The drive of a conveyor wheel hangs on the wheel's shaft, and a pin stops it from turning. You are designing the support that holds this pin on the swivel plate.

The plate is 12 mm S355 steel, with its top face as datum. The pin's axis is parallel to the plate and 48 mm above it. The pin is 20 mm in diameter with an M20x1.5 thread at its end, and it screws in from outside. It pulls a steel sleeve, 26 mm outside and 24 mm long, hard against the support's face. The load acts at the sleeve's mid-length: 4.5 kN, nearly parallel to the plate and square to the pin, reversing with the drive. The support stays on the plate for life. We build 120 a year.

The support stays for good and its plate is S355, so I weld on a lug of the same steel. It is plasma-cut from 20 mm plate, then drilled 18.5 mm and tapped.

The thickness gives the M20x1.5 thread a full diameter of length. The foot is 64 mm long in the direction of the load. There 4.5 kN × 48 mm = 216 Nm gives 16 MPa on a 64 × 20 mm section, before the twist from the sleeve's overhang. The low stress suits a weld that sees reversing load.

The top is a 22 mm radius round the pin, which leaves 12 mm of steel outside the thread and a broad face for the sleeve. Straight flanks run from it to the ends of the foot.

The part in CadQuery (millimetres):

```python
"""Anchor lug, drawn lying on its side: the swivel plate's top face is y = 0, and the pin runs along z."""

from math import acos, atan2, cos, degrees, hypot, radians, sin
import cadquery as cq

PLATE, RIB_T = 15, 12
RAIL_H = 30
SLIDE_W0 = RAIL_H / 2
SLIDE_TOP = SLIDE_W0 + PLATE
WEAR_T = 2
SWIVEL_W0 = SLIDE_TOP + WEAR_T
SWIVEL_TOP = SWIVEL_W0 + RIB_T
AXLE_W = 295
DRIVE_LEAN = 4
EYE_X = 64
EYE_Z = -199
LUG_T = 20
PIN_D = 20
EYE_W = AXLE_W - EYE_X * sin(radians(DRIVE_LEAN)) + EYE_Z * cos(radians(DRIVE_LEAN))
ANCHOR_HALF = 32
ANCHOR_R = 22


def polar(r, angle):
    return r * cos(radians(angle)), r * sin(radians(angle))


def tangent(point, centre, radius, side):
    """Where a line from the point touches the circle."""
    dx, dy = point[0] - centre[0], point[1] - centre[1]
    x, y = polar(radius, degrees(atan2(dy, dx) + side * acos(radius / hypot(dx, dy))))
    return centre[0] + x, centre[1] + y


ANCHOR_EYE = (0, EYE_W - SWIVEL_TOP)


def anchor_outline():
    return (
        cq.Workplane("XY")
        .moveTo(-ANCHOR_HALF, 0)
        .lineTo(ANCHOR_HALF, 0)
        .lineTo(*tangent((ANCHOR_HALF, 0), ANCHOR_EYE, ANCHOR_R, 1))
        .threePointArc(
            (ANCHOR_EYE[0], ANCHOR_EYE[1] + ANCHOR_R),
            tangent((-ANCHOR_HALF, 0), ANCHOR_EYE, ANCHOR_R, -1),
        )
        .close()
    )


lug = anchor_outline().moveTo(*ANCHOR_EYE).circle(PIN_D / 2).extrude(LUG_T)

result = lug
```
